Two brass sleeves feed 0.27 A at 3.7 V to lights on a shaft that turns at 600 rpm. This part carries them and keeps them apart.

Measure along the 3.5 mm shaft from the face of a hub that turns with it. Across that face runs a ridge 0.4 high and 0.8 wide at its crest, with 40 degree flanks; use it to turn the part. At 10.85 mm a coil spring, 4.7 mm outside and of 0.45 wire, presses on the part with 3.9 N. The sleeves are 6.5 mm outside, 6.0 inside and 2.6 long. Brushes 1.6 mm wide touch them at 4.95 and 8.55 mm. Each sleeve has a 0.4 mm lead soldered inside, and both leads enter the shaft through a 1.5 mm hole at 1.65 mm. The part has to slide on by hand. 100,000 a year.

The part is an insulating spacer under light pressure, so it is moulded in nylon 6. It is 10.85 mm long and fills the gap between hub and spring. The bore is 3.6 mm, which slides on the 3.5 mm shaft, with a lead-in at both ends.

A collar 1 mm thick and 7.4 mm across stands between the sleeves. It stops each one at its place, and it rises 0.45 mm above them so that a brush can't wander across. The seats are 5.95 mm, 0.05 under the sleeves' bore, which leaves room for glue.

A groove 1.2 mm wide runs under both sleeves for the leads. Near the hub it opens right through to the bore, over the shaft's hole, so the wires drop in without a sharp turn. The end face has a notch that fits the hub's ridge with 0.02 mm of play. The spring keeps it seated, and the brushes' drag is far too small to lift it.

The part in CadQuery (millimetres):

```python
"""Slip ring body. Its notched end, z = 0, is keyed by the hub's ridge; the other seats the coil spring. The collar stops the sleeves and keeps each brush on its own."""

import math
import cadquery as cq

DRAFT = 1
SLIP, LEAD_IN = 0.1, 0.3  # play of what is slid on or glued, and its chamfer
BODY_W = 26
SHAFT_D = 3.5
HUB_Y = BODY_W / 2 + 0.15
JOURNAL_D = 6.2
JOURNAL_L = 1.8
HUB_END = HUB_Y - JOURNAL_L
SLEEVE_D, SLEEVE_WALL, SLEEVE_L = 6.5, 0.25, 2.6
COLLAR_Y, COLLAR_D, COLLAR_T, GROOVE_W, GROOVE_R = -4.6, 7.4, 1, 1.2, 2.4  # the slip rings' insulating body
DETENT_H, DETENT_TOP, DETENT_ANGLE, DETENT_PLAY = 0.4, 0.8, 40, 0.02
CLUTCH_L = 6
CASE_Y, CASE_T = 11, 1.2
PIN_GEAR_FACE = 1.5
END_PLAY = 0.2
SHAFT_FLOAT = 0.3
PAWL_H, PAWL_T = CASE_T + END_PLAY, 1.3
PIN_GEAR_H = PAWL_H + PAWL_T + SHAFT_FLOAT
GEAR_SEAT_L = 1
CLUTCH_Y = CASE_Y - PIN_GEAR_H - PIN_GEAR_FACE - GEAR_SEAT_L  # the far end of the coil spring, which is CLUTCH_L long in place


def lean(height):
    """What a drafted wall moves over that height."""
    return height * math.tan(math.radians(DRAFT))


def detent(play=0):
    """The hub's ridge, along x under z = 0; with play, the notch that takes it."""
    top, run = DETENT_TOP / 2 + play, DETENT_H / math.tan(math.radians(DETENT_ANGLE))
    return (
        cq.Workplane("YZ")
        .polyline([(-top - run, 0), (-top, -DETENT_H - 2 * play), (top, -DETENT_H - 2 * play), (top + run, 0)])
        .close()
        .extrude(JOURNAL_D, both=True)
    )


r, collar, length = SLEEVE_D / 2 - SLEEVE_WALL - SLIP / 4, HUB_END + COLLAR_Y, HUB_END + CLUTCH_Y - CLUTCH_L
bore, low, high, draft = (SHAFT_D + SLIP) / 2, collar - COLLAR_T / 2, collar + COLLAR_T / 2, 0.6 * lean(collar)
body = (
    cq.Workplane("XZ")
    .polyline([
        (bore + 0.15, 0), (r - 0.25, 0), (r - draft, 0.2), (r, low), (COLLAR_D / 2, low), (COLLAR_D / 2, high), (r, high),
        (r - draft, length - 0.2), (r - 0.25, length), (bore + 0.2, length), (bore + draft, length - LEAD_IN), (bore, low), (bore + draft, LEAD_IN),
    ])
    .close()
    .revolve(360, (0, 0, 0), (0, 1, 0))
    .cut(detent(DETENT_PLAY).rotate((0, 0, 0), (1, 0, 0), 180))
)

# the leads' groove under both sleeves, and their way down into the shaft
for floor, end in ((GROOVE_R, high + SLEEVE_L), (0, low - SLEEVE_L)):
    groove = (
        cq.Workplane("XY")
        .center(0, -floor - COLLAR_D / 2)
        .rect(GROOVE_W, COLLAR_D)
        .extrude(end, taper=0.6 * DRAFT)
    )
    body = body.cut(groove)

result = body
```
